- Back and rim of a side-hinged furnace door.
- Datum: cabinet front, centreline, bench.
- The cabinet is 420 mm wide and 555 mm high, with a ledge at 190 mm. The shut door stands 4 mm ahead of it.
- Door skin: 416.6 mm wide, front face 55 mm ahead, lower edge at 197.5 mm. Above 526 mm it slopes back and closes the door's top.
- Hinges, left side: M5 screws 17 mm ahead, at heights 238, 268, 478 and 508 mm. Pins 216 mm left.
- Latch bush: 16 mm spigot, 24 mm nut, 171 mm right, height 345 mm.
- Door-switch roller: 180 mm left, height 222 mm, pressed by the door's back.
- Top cover's front screw: 182 mm left, height 531 mm. Its 6.6 mm head reaches 4.4 mm ahead.
- From behind, a 280 x 220 mm shield and a plate reaching 187 mm left are fitted to the skin.
- Load: 6 kg door, plus 100 N down on the handle, 387 mm from the pins.
- Wiped with 70% ethanol. 400 a year.

Hinges, latch and switch all meet this piece, while its middle must stay open for work on the skin. I cut it from 1.5 mm steel, bend three 51 mm flanges forward, weld it to the skin and powder coat the door. The skin closes the top, so there is no fourth flange.

The opening is 378 mm wide, which passes the inner plate with 2 mm to spare on the left. It also takes in the head of the cover screw, with 3.7 mm left beside and above it; metal there would keep the door from shutting. Two places need metal inside that outline:
- A lobe 46 mm high reaches in to 154 mm from the centreline. It carries the 16.3 mm hole that centres the latch bush, and gives its nut a full seat.
- Tabs fill the lower corners. Without the left one, the switch roller would fall into the opening.

The hinges are 240 mm apart. Door and hand pull the upper one and press the lower one with (59 x 216 + 100 x 387) / 240 = 214 N. Clinch nuts in 6.4 mm holes give the M5 screws a full thread, which 1.5 mm sheet alone could not.

The part in OpenSCAD (millimetres):

```openscad
// Door frame.

$fn = 96;
eps = 0.01;

T = 1.5;  // thickness
R = 1.5;  // inner bend radius
BEND = T + R;
SEAM = 0.2;
HALF = 210;
TOP = 555;
PROUD = 55;
AXIS_Z = 345;
GAP = 4;
DOOR_Z = 196;
DOOR_X = 189;
DOOR_OPENING = [216, 538];  // heights of the opening in the back
STRIKER = [160, 228];       // corner of the tabs that press the door switch
BEVEL = 52;
BEVEL_Z = 526;
BEVEL_Y = -PROUD + (TOP - BEVEL_Z) * tan(BEVEL);
LEAF = 6;
HINGE_PITCH = 30;
HINGE_Z = [253, 493];
PIN = [-HALF - LEAF, -GAP / 2];
LATCH_X = 171;
LOBE_X = 154;
LOBE_H = 46;
LOBE_R = 12;
LOBE_FILLET = 10;
SLEEVE_THREAD = 16;

// A rectangle with its corner at the origin rounded.
module rounded_corner(a, b, r) {
    hull() {
        translate([r, r]) circle(r);
        translate([a - 1, 0]) square([1, b]);
        translate([0, b - 1]) square([a, 1]);
    }
}

// Section of a bent sheet, its outer faces along the x and y axes.
module bent(a, b) {
    difference() {
        rounded_corner(a, b, BEND);
        translate([T, T]) rounded_corner(a, b, R);
    }
}

// The face with its flanges at the bottom, left and right.
module pan() {
    flat = PROUD - GAP - BEND;

    // face and side flanges
    translate([0, 0, DOOR_Z + BEND])
        linear_extrude(TOP - DOOR_Z - BEND)
            for (s = [0, 1])
                mirror([s, 0])
                    translate([-HALF, -GAP])
                        mirror([0, 1])
                            bent(HALF + 1, PROUD - GAP);

    // the side flanges cover the ends of the bottom one
    for (s = [0, 1])
        mirror([s, 0, 0])
            translate([-HALF, -PROUD, DOOR_Z])
                cube([T, flat, 2 * BEND]);

    // bottom flange
    rotate([90, 0, 90])
        linear_extrude(2 * (HALF - BEND), center = true)
            translate([-GAP, DOOR_Z])
                mirror([1, 0])
                    bent(PROUD - GAP, 2 * BEND);
    translate([-HALF + T + SEAM, -PROUD, DOOR_Z])
        cube([2 * (HALF - T - SEAM), flat, T]);
}

// Lobe for the latch, blended into the side of the opening.
module lobe() {
    translate([LOBE_X + LOBE_R, AXIS_Z - LOBE_H / 2 + LOBE_R])
        offset(LOBE_R)
            square([2 * (DOOR_X - LOBE_X - LOBE_R), LOBE_H - 2 * LOBE_R]);
    for (s = [0, 1])
        translate([DOOR_X - LOBE_FILLET, AXIS_Z])
            mirror([0, s])
                translate([0, LOBE_H / 2])
                    difference() {
                        translate([0, -eps]) square([LOBE_FILLET + eps, LOBE_FILLET + eps]);
                        translate([0, LOBE_FILLET]) circle(LOBE_FILLET);
                    }
}

module opening() {
    low = DOOR_OPENING[0];
    high = DOOR_OPENING[1];
    difference() {
        translate([-DOOR_X, low]) square([2 * DOOR_X, high - low]);
        for (s = [-1, 1])
            translate([s * DOOR_X, low])
                square([2 * (DOOR_X - STRIKER[0]), 2 * (STRIKER[1] - low)], center = true);
        lobe();
    }
}

difference() {
    pan();

    // bevel at the top
    rotate([90, 0, 90])
        linear_extrude(2 * HALF + 2, center = true)
            polygon([
                [-PROUD - tan(BEVEL), BEVEL_Z - 1],
                [BEVEL_Y + tan(BEVEL), TOP + 1],
                [-PROUD - tan(BEVEL), TOP + 1]
            ]);

    translate([0, -GAP + eps, 0])
        rotate([90, 0, 0])
            linear_extrude(T + 2 * eps)
                opening();

    // latch
    translate([LATCH_X, -GAP + eps, AXIS_Z])
        rotate([90, 0, 0])
            cylinder(d = SLEEVE_THREAD + 0.3, h = 12);

    // door hinge screws
    for (z = HINGE_Z, t = [-1, 1])
        translate([PIN[0], PIN[1] - HINGE_PITCH / 2, z + t * HINGE_PITCH / 2])
            rotate([0, 90, 0])
                cylinder(d = 6.4, h = 12);
}
```
